Eighty of these are needed a year, two on each rock breaker boom, where they hold the base of the cylinder that moves the outer arm. From the boom's foot hinge, the cylinder's pin lies 290 mm along the boom and 240 mm above it. The boom's flat top is at 70 mm, and is stiffened inside at about 140 mm and at 395 to 407 mm. Each lug stands 38 mm off the centre line and takes a pin boss with a 90 mm spigot; a flag with an M16 bolt, 80 mm from the pin, locks the pin. The pair takes 190 kN of push and 136 kN of pull, at 0 to 11° above the boom's line. The cylinder's body, 130 mm across, begins 95 mm from the pin. Rock dust, water and hammering are constant.

The force runs nearly along the boom, 170 mm above its top, so the lug is a short cantilever: 190 kN × 0.17 m = 32 kNm for the pair. It needs a long foot more than a thick plate. I cut it from 30 mm S355 and weld it on.

The foot runs from 145 to 410 mm, so its ends stand over the boom's two inner stiffeners and don't dent the thin wall between. Over 265 mm, bending comes to 46 MPa.

Round the pin the radius is 80 mm. That leaves 34 mm of plate outside the 92 mm hole, and 15 mm to the cylinder's body, which is too wide to pass between the lugs. Below the body, the front edge sweeps out in a hollow 80 mm curve to reach the long foot. The hole has 1 mm of room round the spigot for the cut's tolerance; the pin's bore is finished with its twin after welding. An M16 hole takes the flag's bolt.

CAD program (build123d, mm):

```python
"""Boom lug."""

import math
from typing import NamedTuple
from build123d import *

DIPPER_BASE = (290, 240)  # on the boom
CUT_GAP = 2
EDGE_BREAK = 0.5  # on the cut edges of the outer plates, for hands, hoses and paint
FLAG_ARM = 80
FLAG_BOLT = 16
CHEEK_T = 30
PIN_BOSS_SPIGOT = 90
TUBE = 220
TUBE_Z = -40
TUBE_FROM = 215
LUG_R = 80
LUG_FRONT = 410
LUG_WAIST = 170
COARSE = {6: 1, 8: 1.25, 10: 1.5, 12: 1.75, 16: 2, 20: 2.5, 24: 3, 30: 3.5}


def polar(origin, length, angle):
    return (origin[0] + length * math.cos(math.radians(angle)), origin[1] + length * math.sin(math.radians(angle)))


def heading(a, b):
    return math.degrees(math.atan2(b[1] - a[1], b[0] - a[0]))


def tangent(a, b):
    """The straight from circle a to circle b, each (x, y, r) and left of it; a negative r lies on the right."""
    turn = heading(a, b) - math.degrees(math.asin((b[2] - a[2]) / math.dist(a[:2], b[:2])))
    return polar(a, a[2], turn - 90), polar(b, b[2], turn - 90)


def outline(*corners):
    """A plate's outline, anticlockwise: (x, y) is a corner, (x, y, r) a round about that centre, hollow if r is negative."""
    rounds = [(*corner, 0)[:3] for corner in corners]
    sides = [tangent(a, b) for a, b in zip(rounds, rounds[1:] + rounds[:1])]
    with BuildSketch() as sketch:
        with BuildLine():
            for k, (start, end) in enumerate(sides):
                before = sides[k - 1]
                if math.dist(before[1], start) > 0.001:
                    TangentArc(before[1], start, tangent=Vector(before[1]) - Vector(before[0]))
                Line(start, end)
        make_face()
    return sketch.sketch


def section(*points):
    """Half the section of a turned piece, as (diameter, z)."""
    with BuildSketch(Plane.XZ) as sketch:
        with BuildLine():
            Polyline([(d / 2, z) for d, z in points], close=True)
        make_face()
    return sketch.sketch


class Drilled(NamedTuple):
    """A drilled hole: depth to the drill's shoulder, and its thread if it has one."""
    at: tuple
    along: tuple
    d: float
    depth: float
    thread: float = 0
    pitch: float = 0
    threaded: float = 0


class Recess(Drilled):
    """A shallow, milled hole with a flat floor."""


def tapped(at, along, thread, threaded, pitch=None, depth=None):
    pitch = pitch or COARSE[thread]
    return Drilled(at, along, round(thread - pitch, 1), depth or threaded + 3 * pitch, thread, pitch, threaded)


def through(points, thickness, d=None, thread=None):
    """Holes down through a plate."""
    if thread:
        return [tapped((x, y, thickness), (0, 0, -1), thread, thickness + 2 * COARSE[thread]) for x, y in points]
    return [Drilled((x, y, thickness), (0, 0, -1), d, thickness + 1) for x, y in points]


def drill(holes):
    """Takes the holes out of the piece that is being built."""
    for hole in holes:
        mouth = [(hole.thread, 0), (hole.thread, hole.threaded), (hole.d, hole.threaded)] if hole.thread else [(hole.d, 0)]
        shape = section((0, 0), *mouth, (hole.d, hole.depth), (0, hole.depth + (0 if isinstance(hole, Recess) else 0.3 * hole.d)))
        revolve(Plane(hole.at, z_dir=hole.along).location * shape, Axis(hole.at, hole.along), mode=Mode.SUBTRACT)


def break_edges(plate):
    """Chamfers a plate's outline and openings on both faces."""
    chamfer(plate.faces().filter_by(Axis.Z).edges(), EDGE_BREAK)


def flag_hole(pin, angle, thickness):
    """The tapped hole for the bolt of a pin's flag; both cheeks have it, so that the pin goes in from either side."""
    return through([polar(pin, FLAG_ARM, angle)], thickness, thread=FLAG_BOLT)


TUBE_TOP = TUBE_Z + TUBE / 2
LUG_HOLES = flag_hole(DIPPER_BASE, 240, CHEEK_T)

with BuildPart() as lug:
    with BuildSketch():
        add(outline((TUBE_FROM - 70, TUBE_TOP), (LUG_FRONT, TUBE_TOP), (DIPPER_BASE[0] + 2 * LUG_R, LUG_WAIST, -LUG_R), (*DIPPER_BASE, LUG_R),
                    (45, TUBE_TOP + 45, 15)))
        with Locations(DIPPER_BASE):
            Circle((PIN_BOSS_SPIGOT + CUT_GAP) / 2, mode=Mode.SUBTRACT)
    extrude(amount=CHEEK_T)
    break_edges(lug)
    drill(LUG_HOLES)

result = lug.part
```
